Datum: u right from centre, v up the panel's 60° slope, depth behind its face; mm.

- Carries the controls of a laboratory supply, under a flexible sheet 0.125 thick; 2,000 a year.
- Six switches on a 1.6 board: buttons 6.8 across, tops 10 above the board, travel 0.3; v 22, u −65, −41, −17, 7, 40.5, 64.5. Hard presses must not crush them.
- Board screws 2.9 x 9.5: (−53, 33), (−5, 33), (52.5, 33), (±72, 84).
- Readouts 46 x 20 at (−53, 67.5) and (25.5, 67.5), behind panes 49 x 23 x 1 that touch the sheet.
- Sixteen lamps, 5.5 x 3: v 42.5, six from u −70 at 15 pitch and five from 27.5 at 10.5; u 56, four from v 58.5 at 6.25; one at (−14, 59).
- Hood: walls u ±86.4 at the foot, ±84.8 at the top; groove 3.2 wide, ending at v 103.7.
- Base: level ledge under the foot, from v 2.9 at depth 1 to v 4 at depth 3; cheeks at u ±80, 3 thick, with 2.9 x 9.5 screws at v 15, depth 6.6.

Windows, bosses and side fixings all belong to one flat face, so an injection moulding in ABS V0 gives them together. The 3 mm wall fits the hood's groove.

Each key has a pocket 22 x 21 mm and 0.6 mm deep, with a 7.6 mm hole for the button. Bosses end 10.2 mm behind the face, which leaves the button 0.2 mm below it. After its 0.3 mm travel the button is at 0.5 mm. The fingertip then spreads onto the pocket's floor, 0.1 mm lower, which shares a harder press with the switch.

A 9.5 mm screw through the 1.6 mm board ends 2.3 mm behind the face. The pilots run on to 1.5 mm, so the points never bottom and the face stays closed. The panes lie in 1 mm rebates, flush under the sheet.

Two lugs, 8 mm long, reach out to the cheeks; pins from the sides form their holes. The foot is cut level to sit on the base's ledge.

The part in CadQuery (millimetres):

```python
"""Front panel."""

import math
import cadquery as cq

DRAFT = 1
SLOPE = 60  # of the face, from level
WALL, INSIDE_ROUND = 3, 1
PLAY = 0.25
WIDTH = 180
COVER_WALL = 3.5
RIM_Z = 45
NOSE_Z = 52
CHEEK_Y = 80
PANEL_DEPTH = 4
PANEL_FOOT = 3
PANEL_TOP = 103.5
FILTER_T = 1
FILTER_LAND = 1.5
READOUTS = [(-53, 67.5), (25.5, 67.5)]
READOUT = (46, 20)
LAMP = (5.5, 3)
LAMPS = ([(-70 + 15 * k, 42.5) for k in range(6)] + [(27.5 + 10.5 * k, 42.5) for k in range(5)]
         + [(56, 58.5 + 6.25 * k) for k in range(4)] + [(-14, 59)])
KEY_V = 22
KEY_POCKET = (22, 21, 0.6)  # the overlay flexes into it, and its floor stops a hard press
KEYS = {"select left": -65, "select right": -41, "raise": -17, "lower": 7, "program": 40.5, "run stop": 64.5}
SWITCH_H = 10
KEY_GAP = 0.2
PANEL_BOSSES = [(-53, 33), (-5, 33), (52.5, 33), (-72, 84), (72, 84)]
BOSS_FLOOR = 1.5  # their pilots run on into the wall, past the screws' points
LUG_V, LUG_DEPTH, LUG_D, LUG_L, PILOT = 15, 6.6, 6.4, 8, 2.3  # for the screws through the cheeks
TAN_SLOPE, TAN_DRAFT = (math.tan(math.radians(a)) for a in (SLOPE, DRAFT))
BOSS_END = KEY_GAP + SWITCH_H


def cover_side(z, inset=0):
    return WIDTH / 2 - inset - (z - RIM_Z) * TAN_DRAFT


def panel_side(v):
    slope = math.radians(SLOPE)
    z = NOSE_Z + v * math.sin(slope) - PANEL_DEPTH * math.cos(slope)
    return cover_side(z, COVER_WALL + PLAY)


def cones(r_bottom, r_top, top):
    """Cones at the bosses, from their ends up to a height."""
    cone = cq.Solid.makeCone(r_bottom, r_top, BOSS_END + top, cq.Vector(0, 0, -BOSS_END), cq.Vector(0, 0, 1))
    return cq.Workplane("XY").pushPoints(PANEL_BOSSES).eachpoint(lambda loc: cone.moved(loc))


KEY_PLACES = [(u, KEY_V) for u in KEYS.values()]
FILTER = [size + 2 * FILTER_LAND for size in READOUT]

a, b = panel_side(PANEL_FOOT), panel_side(PANEL_TOP)
panel = (
    cq.Workplane("XY")
    .polyline([(-a, PANEL_FOOT), (a, PANEL_FOOT), (b, PANEL_TOP), (-b, PANEL_TOP)]).close()
    .pushPoints(READOUTS).rect(*READOUT)
    .pushPoints(LAMPS).rect(*LAMP)
    .pushPoints(KEY_PLACES).circle(3.8)
    .extrude(-WALL)
)

# the foot is cut level, to stand on the base's ledge
chin = (
    cq.Workplane("YZ")
    .polyline([(0, PANEL_DEPTH), (0, -PANEL_DEPTH), (2 * PANEL_DEPTH / TAN_SLOPE, -PANEL_DEPTH)]).close()
    .extrude(WIDTH / 2, both=True)
)
panel = (
    panel.cut(chin)
    .pushPoints(READOUTS).rect(FILTER[0] + 2 * PLAY, FILTER[1] + 2 * PLAY).cutBlind(-FILTER_T)
    .pushPoints(KEY_PLACES).rect(*KEY_POCKET[:2]).cutBlind(-KEY_POCKET[2])
)

panel = (
    panel.union(cones(2.9, 3.1, -WALL))
    .cut(cones(PILOT / 2, PILOT / 2 - 0.1, -BOSS_FLOOR))
    .edges("%CIRCLE").filter(lambda e: abs(e.radius() - 3.1) < 0.01)
    .fillet(INSIDE_ROUND)
)

# the lug's sides draw in from its full width at the wall until they meet the round
lug_r, draft = LUG_D / 2, math.radians(DRAFT)
side_distance = (lug_r - (LUG_DEPTH - WALL) * TAN_DRAFT) * math.cos(draft)
meet = math.acos(side_distance / lug_r) - draft
meet_v, meet_z = lug_r * math.cos(meet), lug_r * math.sin(meet) - LUG_DEPTH
lug = (
    cq.Workplane("YZ", origin=(CHEEK_Y - 0.05, 0, 0))
    .moveTo(LUG_V - meet_v, meet_z)
    .threePointArc((LUG_V, -LUG_DEPTH - lug_r), (LUG_V + meet_v, meet_z))
    .lineTo(LUG_V + lug_r, -WALL)
    .lineTo(LUG_V - lug_r, -WALL)
    .close()
    .moveTo(LUG_V, -LUG_DEPTH).circle(PILOT / 2)
    .extrude(-LUG_L)
)

result = panel.union(lug).union(lug.mirror("YZ"))
```
